Steering gears run in the open top of a toy robot's left leg, and need a lid. Datum: floor under the body's centre, X to the right, Y rearward.

- Leg rim at Z 70: front edge near Y 5, rounded tip of 13 mm radius about the stem at (−74, 26.4).
- Two leg bosses, 4.6 mm across, at (−49.5, 9.3) and (−67.5, 9.3), stand 1 mm above the rim and take 2.2 mm screws.
- The servo's shoulder is at Z 67.7, its case from Y 11.4 to 31.4 at X −56.4. Nothing else holds it down.
- Over the servo's shaft, at Y 26.4, a spring 8 mm across and its screw reach Z 83.
- The stem ends at Z 76.8. A motor lead leaves it and runs inboard.
- The gears, 20.8 mm across on the stem and 17.6 mm over the servo's shaft, lie from Z 71.1 to 74.9. The servo's gear can lift 0.8 mm.
- The body's opening ends at Z 81.7.
- Must keep fingers and fluff out. 20,000 a year.

There are only 11.7 mm between the leg's rim and the top of the body's opening, so this is a shallow ABS lid with 1.6 mm walls, 11.5 mm high. Its roof leaves about 3 mm over the stem for the motor lead, which goes out through an open end at X −45, inside the body.

The spring reaches into the roof, and its screw stands above it. A 9.5 mm hole lets them through; it too lies inside the body, away from fingers.

A rib 6 mm wide reaches down to Z 67.7 and holds the servo in its pocket, which saves two screws. The lid's own screws sit in sunk wells. Recesses under them fit over the leg's bosses and locate the lid.

It is injection moulded and draws straight up, with the top edge rounded to 1.8 mm.

The part in build123d (millimetres):

```python
"""Left leg cover."""

import math
from build123d import *

wheel_r = 20
neck_z = 27.7
rear_x, leg_y = 74, 26.4
leg_front = 5.2
leg_tip_r = 13
leg_sweep = 56
leg_draft = 0.55
leg_back = leg_y + leg_tip_r
floor_z = wheel_r + neck_z
leg_rim_z = 70
leg_top_z = 81.5
deck_z = floor_z + 2
cover_x, cover_wall, cover_screws = 45, 1.6, [(49.5, 9.3), (67.5, 9.3)]
gear_module = 0.8
stem_teeth = 24
servo_teeth = 20
servo_x = rear_x - gear_module * (stem_teeth + servo_teeth) / 2
servo_size = (20, 8.6, 18)
servo_z = deck_z + servo_size[2]
saver_spring_d = 8
SMALL = (2.2, 1.75, 2.5, 4.6, 4.2, 1.83)


def slope(degrees):
    return math.tan(math.radians(degrees))


def post(d, start, end, draft=0.7):
    """A boss or a core pin, d across at start, that widens toward end."""
    way = Vector(end) - Vector(start)
    plane = Plane(start, z_dir=way)
    return Solid.make_cone(d / 2, d / 2 + way.length * slope(draft), way.length, plane) if draft else Solid.make_cylinder(d / 2, way.length, plane)


def rib(xs, zs, y0, y1, draft=0.7):
    """A rib or a pocket along Y, xs by zs at y0, that widens toward y1."""
    def end(y, grow):
        (a, b), (c, d) = sorted(xs), sorted(zs)
        return Wire.make_polygon([(a - grow, y, c - grow), (b + grow, y, c - grow), (b + grow, y, d + grow), (a - grow, y, d + grow)])
    return Solid.make_loft([end(y0, 0), end(y1, abs(y1 - y0) * slope(draft))], ruled=True)


def upright(xs, ys, z0, z1, draft=0.7):
    """The same along Z."""
    return rib(xs, [-y for y in ys], z0, z1, draft).rotate(Axis.X, 90)


def around(middle, size):
    return middle - size / 2, middle + size / 2


def rounded(corners, grow=0, y=0):
    """A closed outline in X and Z through corners (X, Z, radius), with those corners rounded, grown all round."""
    points, n, edges, arcs = [Vector(x, y, z) for x, z, _ in corners], len(corners), [], []
    hand = math.copysign(1, sum(points[i - 1].cross(points[i]).Y for i in range(n)))
    for i, (here, (_, _, r)) in enumerate(zip(points, corners)):
        a, b = (points[i - 1] - here).normalized(), (points[(i + 1) % n] - here).normalized()
        half, inward = math.radians(a.get_angle(b)) / 2, (a + b).normalized()
        centre, size = here + inward * (r / math.sin(half)), r + grow * hand * math.copysign(1, b.cross(a).Y)
        ways = [(a * math.cos(half) - inward).normalized(), -inward, (b * math.cos(half) - inward).normalized()]
        arcs.append([centre + w * size for w in ways])
    for arc, following in zip(arcs, arcs[1:] + arcs[:1]):
        edges += [Edge.make_three_point_arc(*arc)] if arc[0] != arc[2] else []
        edges.append(Edge.make_line(arc[2], following[0]))
    return Wire(edges)


def both_sides(corners):
    return corners + [(-x, *rest) for x, *rest in corners[::-1] if x]


def plug(corners, grow, y0, y1, draft=1):
    """A rounded outline drawn along Y, grown by grow at y0, that widens toward y1."""
    return Solid.make_loft([rounded(corners, grow, y0), rounded(corners, grow + abs(y1 - y0) * slope(draft), y1)], ruled=True)


def leg_plan(grow, z0, z1, draft):
    """The legs seen from above, grown by grow at z0; it widens toward z1."""
    tip = rear_x + leg_tip_r / slope(leg_sweep / 2)
    corners = both_sides([(tip - (leg_back - leg_front) / slope(leg_sweep), leg_front, 5), (tip, leg_back, leg_tip_r)])
    return plug(corners, grow, -z0, -z1, draft).rotate(Axis.X, -90)


cover_seat_z, cover_edge = leg_rim_z + 2.6, Plane((cover_x, 0, leg_rim_z), z_dir=(1, 0, -slope(3)))


def cover_wells(grow=0):
    return [post(SMALL[4] + 0.3 + grow, (x, y, cover_seat_z - grow / 2), (x, y, leg_top_z + 1)) for x, y in cover_screws]


side = -1

roof, step = leg_top_z - cover_wall, (leg_rim_z - floor_z) * slope(leg_draft)
with BuildPart() as cover:
    add(leg_plan(-step, leg_rim_z, leg_top_z, -0.7))
    fillet(cover.faces().sort_by(Axis.Z)[-1].edges(), 1.8)
    add(leg_plan(-step - cover_wall, leg_rim_z, roof, -0.7), mode=Mode.SUBTRACT)
    split(bisect_by=cover_edge)
    add([post(SMALL[4] + 2.5, (x, y, leg_rim_z), (x, y, roof + 0.5)) for x, y in cover_screws])
    add(upright(around(servo_x + 0.5, 6), around(leg_y - 11.5, 1.1), servo_z, roof + 0.5, 0.5))
    add(cover_wells() + [post(SMALL[2], (x, y, leg_rim_z), (x, y, leg_top_z), 0) for x, y in cover_screws], mode=Mode.SUBTRACT)
    add([post(SMALL[3] + 0.15, (x, y, leg_rim_z + 1), (x, y, leg_rim_z - 1), 5) for x, y in cover_screws], mode=Mode.SUBTRACT)
    add(post(saver_spring_d + 1.5, (servo_x, leg_y, leg_top_z + 1), (servo_x, leg_y, roof - 1), 1), mode=Mode.SUBTRACT)
    if side < 0:
        mirror(about=Plane.YZ, mode=Mode.REPLACE)

result = cover.part
```
